- Keeps hose water out of a motor's terminal chamber, between its lid and its housing.
- It lies in the lid's groove. Measured about the lid's centre, the inner wall follows a 50.3 mm square, cut by a 59.9 mm circle, with corners of 6.15 mm radius.
- The groove is 1.85 mm wide at its mouth, a little less at its floor, and 1.15 mm deep.
- The housing closes it with a flat face; lid and housing meet metal to metal.
- The lid comes off whenever a cable is changed, often face down, and the seal must stay in it.
- Water, cleaning agents and traces of grease; about 80 °C.
- 5,000 a year.

Metal stops set the gap, so the seal's height alone sets its squeeze. At 1.5 mm in a 1.15 mm groove it is pressed by 23 percent. Rubber hardly changes volume and needs somewhere to go. A width of 1.2 mm fills about four fifths of the groove.

Cord cut to length would leave a glued joint in the path of the water, so I mould a closed ring in nitrile, which stands grease and 80 °C. It follows the groove's outline but is drawn 0.25 mm smaller all round. Stretched by about one percent, it grips the inner wall and stays put when the lid is turned over.

All long edges are rounded by 0.4 mm, which eases it into the groove. The flanks keep 0.7 mm of straight height. The mould parts there, so no flash crosses a sealing face.

CAD program (CadQuery, mm):

```python
"""Lid seal. Drawn free, about its middle plane. It is stretched onto the groove's inner wall, and squeezed by 23 percent."""

import cadquery as cq

SEAL_STRETCH = 0.25
CHAMBER_HALF, CHAMBER_R, CHAMBER_CORNER = 25, 29.8, 6
GROOVE_INSET = 0.15
LID_SEAL_W = 1.2
LID_SEAL_H = 1.5


def trimmed_square(half, r, corner, height):
    return (
        cq.Workplane("XY")
        .box(2 * half, 2 * half, height)
        .intersect(cq.Workplane("XY").circle(r).extrude(height, both=True))
        .edges("|Z")
        .fillet(corner)
    )


def chamber_block(offset, height):
    return trimmed_square(CHAMBER_HALF + offset, CHAMBER_R + offset, CHAMBER_CORNER + offset, height)


inset = GROOVE_INSET - SEAL_STRETCH
result = (
    chamber_block(inset + LID_SEAL_W, LID_SEAL_H)
    .cut(chamber_block(inset, 2 * LID_SEAL_H))
    .faces("<Z or >Z")
    .edges()
    .fillet(0.4)
)
```
